The tray frame of our robot ends on each side in a flat aluminium tube, 60 by 20 mm with 2 mm walls, inner corners rounded to 1 mm. There it sits on a 20 mm wide steel arm, right at the tube's open end. Two M6 screws come up through the arm, 40 mm apart across the tube's width and centred on it, through 7 mm holes in its lower wall, and reach 12 mm further.

They must hold when a guest leans on a corner of the tray: up to 2 kN of pull in one screw. The wall alone is too thin to thread, and no spanner gets in. Give me something that the screws can bite into. 300 a year.

Two millimetres of wall would hold barely two turns of M6, so the thread goes into a solid block inside the tube. The tube's inside is 56 by 16. A block of 55 by 15 slides in from the open end with 1 mm in all for adhesive, and its 1 mm corners match the tube's.

The block is 20 mm long, like the arm's width, so the clamping force runs straight from arm to block. It also keeps the tube's end square. The two M6 threads go right through, 40 apart, and the screws engage over 12 mm, two diameters. In 6061-T6 that holds far more than 2 kN.

Being aluminium, it suits the tube and the bond. It is sawn in 55 mm lengths from 20 by 15 flat bar, a common size, then drilled and tapped in a jig. The saw leaves the four corners sharp, so they are filed to the 1 mm radius; otherwise they would ride on the tube's rounded corners.

The model, in CadQuery:

```python
"""Carrier block."""

import cadquery as cq

CORE = 20
CARRIER_SCREW_YS = (-124, -164)
CARRIER_BAR_Y = sum(CARRIER_SCREW_YS) / 2
CARRIER_BLOCK, CARRIER_BLOCK_CORNER = (CORE, 55, 15), 1  # bonded into each end of the bar, it keeps the tube square and takes the screws

length, width, height = CARRIER_BLOCK
block = (
    cq.Workplane("XY")
    .box(length, width, height)
    .edges("|X")
    .fillet(CARRIER_BLOCK_CORNER)
    .faces(">Z")
    .workplane(origin=(0, 0, 0))
    .pushPoints([(0, y - CARRIER_BAR_Y) for y in CARRIER_SCREW_YS])
    .hole(2 * 3)
)

result = block
```
